Three flat blades connect a valve's coil to its plug, two live and one earth, so we need 90,000 a year. One shape should serve all three.

Heights are from the coil's top face. Above it the plug is of industrial form B, for blades 6.3 x 0.8 mm. Each of its contacts is a fork that grips between 5.1 and 5.9 mm up; the fork's slot ends at 13.9 mm. Fitters push the plug on and pull it off on site.

Below the face, nylon is moulded round the blade. Each live blade first stands on a plastic carrier at -3.8 mm and is held in a slot 2.12 x 0.8 mm. Its copper lead, 1.2 mm wide, comes up beside it to -1.9 mm and is soldered there. The earth blade is soldered into a 2.3 mm hole in a steel yoke, whose plate lies from -5 to -7.28 mm.

Current is about 0.35 A at switching.

The plug fixes the section at 6.3 x 0.8 mm, so the blade is a flat blank from brass strip. C260 conducts and blanks well, and tin plating helps both the solder and the plug's contact.

It stands 12 mm above the face. That is well past the fork's grip and 1.9 mm short of the end of its slot. The tip's corners are cut by 1 mm to lead the blade into the plug's guide slot, which is 6.7 mm long. The fork grips across the 0.8 mm thickness, and its own mouth, 2.4 mm wide, leads it on.

At -3.8 mm the blade narrows to a tail 2.2 mm wide, and the shoulders set its height on the carrier. The tail is 0.08 mm wider than the carrier's slot and so holds by itself until the moulding. It ends at -7.28 mm, level with the yoke's underside, which gives the earth joint the plate's full depth. Across its corners the tail measures 2.34 mm, so it is pressed lightly into the 2.3 mm earth hole and stays put for soldering. Its 1.76 mm² carry 0.35 A with ease.

A 1.6 mm hole at -1.9 mm does two jobs: the live leads are soldered at it, and nylon flows through to anchor the blade against the plug's pull.

The model, in build123d:

```python
"""Blade."""

from build123d import *

NUT_INSERT_L = 5
YOKE_T = 2.28
BLADE_W, BLADE_T, BLADE_H, BLADE_ROOT, TAIL_W = 6.3, 0.8, 12, 3.8, 2.2
ANCHOR_D = 1.6  # the casing flows through each blade's root


def blade_outline():
    half = [(TAIL_W / 2, -NUT_INSERT_L - YOKE_T), (TAIL_W / 2, -BLADE_ROOT), (BLADE_W / 2, -BLADE_ROOT),
            (BLADE_W / 2, BLADE_H - 1), (BLADE_W / 2 - 1, BLADE_H)]
    return half + [(-x, z) for x, z in reversed(half)]


with BuildPart() as blade:
    with BuildSketch(Plane.XZ):
        Polygon(*blade_outline(), align=None)
        with Locations((0, -BLADE_ROOT / 2)):
            Circle(ANCHOR_D / 2, mode=Mode.SUBTRACT)
    extrude(amount=BLADE_T / 2, both=True)

result = blade.part
```
